At the stern of a submersible pipe crawler, this body links the tether to the hull and swings 45 degrees each way under a pull of 500 N. Its pivot runs through an 8 mm hole in a fixed horizontal plate 8 mm thick, rounded to 11 mm radius; from that axis and the plate's underside, the hull's end stands 16 mm forward. The tether's connector has an M20 x 1.5 stud 9 mm long and needs a dry space for its wires, from which a second cable leaves sideways through an M10 x 1 gland; the joint must be leak-testable through an M4 port and hold at 10 m depth, and 120 are made a year.

A 500 N pull and a watertight chamber in one small piece call for solid metal, so it is milled from 6061-T6 and anodised.

- Two lugs straddle the plate, with 0.2 mm clearance below and 0.7 mm above. A shoulder screw passes the upper lug and threads into the lower one.
- The connector's axis lies 4 mm above the plate's underside, at mid-thickness. The pull therefore does not bend the joint.
- Half the load on the 7.1 mm upper lug gives 250 / (8 x 7.1) = 4.4 MPa of bearing pressure.
- The block starts 14 mm behind the pivot, so its corners stay clear of the hull at full swing.
- An 18.5 mm bore, 32 mm deep, holds the wires. The gland enters from one side, and the test port from a 3 mm boss on the other.
- Long edges have 8 mm chamfers, so they catch less on debris.

The part in build123d (millimetres):

```python
"""Tail body."""

import math
from build123d import *

PITCH = {2: 0.4, 2.5: 0.45, 3: 0.5, 4: 0.7, 5: 0.8, 6: 1, 8: 1.25, 10: 1, 12: 1, 16: 1.5, 20: 1.5, 22: 1, 24: 1, 25: 1.5}  # fine from M10 up


def symmetric(half):
    """A whole outline from the half whose first coordinate is positive."""
    return [*half, *[(-p[0], *p[1:]) for p in reversed(half)]]


TAIL_PLATE = 8
TAIL_LUG_R = 11
TAIL_BODY_X, TAIL_HALF, TAIL_Z, TEST_PORT_X, TAIL_BOSS = (14, 52), 17, (-17, 25), 44, (22, 10, 3)
CUT = Mode.SUBTRACT
WAYS = {"+x": (0, 90, 0), "-x": (0, -90, 0), "+y": (-90, 0, 0), "-y": (90, 0, 0), "+z": (0, 0, 0), "-z": (180, 0, 0)}


def point(axis, level, a, b):
    return {"x": (level, a, b), "y": (a, level, b), "z": (a, b, level)}[axis]


def spot(way, level, a=0, b=0):
    """A place on the face at that level, with its z pointing out of the face."""
    return Pos(point(way[1], level, a, b)) * Rot(*WAYS[way])


def outline(corners):
    """A sketch through corners (a, b); a third number rounds the corner, or chamfers it if negative."""
    points, edges, ends = [Vector(*c[:2]) for c in corners], [], []
    for k, (p, c) in enumerate(zip(points, corners)):
        size, back, on = c[2] if len(c) > 2 else 0, (points[k - 1] - p).normalized(), (points[(k + 1) % len(points)] - p).normalized()
        half = math.radians(back.get_angle(on)) / 2
        step = size / math.tan(half) if size > 0 else -size
        ends.append((p + back * step, p + on * step))
        if size > 0:
            edges.append(Edge.make_three_point_arc(ends[-1][0], p + (back + on).normalized() * (size / math.sin(half) - size), ends[-1][1]))
        elif size:
            edges.append(Edge.make_line(*ends[-1]))
    edges += [Edge.make_line(ends[k - 1][1], ends[k][0]) for k in range(len(ends))]
    face = Face(Wire(edges))
    return Sketch([face if face.normal_at().Z > 0 else -face])


def rect(a0, a1, b0, b1, r=0):
    return outline([(a0, b0, r), (a1, b0, r), (a1, b1, r), (a0, b1, r)])


def centred(w, h, r=0, at=(0, 0)):
    return rect(at[0] - w / 2, at[0] + w / 2, at[1] - h / 2, at[1] + h / 2, r)


def slot(a, b, width):
    with BuildSketch(mode=Mode.PRIVATE) as s:
        SlotCenterPoint(((a[0] + b[0]) / 2, (a[1] + b[1]) / 2), b, width)
    return s.sketch


def plane(axis, level):
    return {"x": Plane.YZ.offset(level), "y": Plane.XZ.offset(-level), "z": Plane.XY.offset(level)}[axis]


def prism(axis, start, end, sketch, mode=Mode.ADD):
    """Extrudes a sketch along an axis; its coordinates are the other two, in the order x, y, z."""
    return extrude(plane(axis, start) * sketch, abs(end - start), dir=point(axis, end - start, 0, 0), mode=mode)


def holes(places, wall):
    """Cuts a round hole at each place; its wall (radius, z) runs from the bottom to the mouth."""
    tool = Solid.revolve((Plane.XZ * outline([(0, wall[0][1]), *wall, (0, wall[-1][1])])).faces()[0], 360, Axis.Z)
    with Locations(*places):
        add(tool, mode=CUT)


def drilled(places, d, depth, lead_in=0.0):
    mouth = [(d / 2, -lead_in), (d / 2 + lead_in, 0)] if lead_in else [(d / 2, 0)]
    holes(places, [(d / 2, -depth), *mouth])


def tapped(places, m, depth):
    """A blind thread, drilled three pitches deeper."""
    core = (m - PITCH[m]) / 2
    holes(places, [(core, -depth - 3 * PITCH[m]), (core, -depth), (m / 2, -depth), (m / 2, 0)])


TAIL_AXIS_Z, TAIL_LUG_TOP = sum(TAIL_Z) / 2, 15.8
TAIL_GLAND, TEST_PORT, PLUG_SEAT = spot("+y", TAIL_HALF, 28, TAIL_AXIS_Z), spot("-y", -TAIL_HALF - TAIL_BOSS[2], TEST_PORT_X, TAIL_AXIS_Z), spot("+x", TAIL_BODY_X[1], 0, TAIL_AXIS_Z)

length, width, height = TAIL_BOSS
with BuildPart() as p:
    prism("x", *TAIL_BODY_X, outline(symmetric([(TAIL_HALF, TAIL_Z[0], -8), (TAIL_HALF, TAIL_Z[1], -8)])))
    prism("y", -TAIL_HALF, -TAIL_HALF - height, centred(length, width, 2, (TAIL_BODY_X[1] - length / 2, TAIL_AXIS_Z)))  # boss round the test port
    for z in ((-12, -0.2), (TAIL_PLATE + 0.7, TAIL_LUG_TOP)):
        prism("z", *z, slot((0, 0), (TAIL_BODY_X[0], 0), 2 * TAIL_LUG_R))
    drilled([spot("+z", TAIL_LUG_TOP)], 8, TAIL_LUG_TOP)
    drilled([spot("+z", 0)], 6, 12)
    tapped([PLUG_SEAT], 20, 10)
    drilled([PLUG_SEAT], 18.5, 32)
    drilled([TAIL_GLAND], 10, TAIL_HALF - 6)
    drilled([TEST_PORT], 4, TAIL_HALF + height - 8)

result = p.part
```
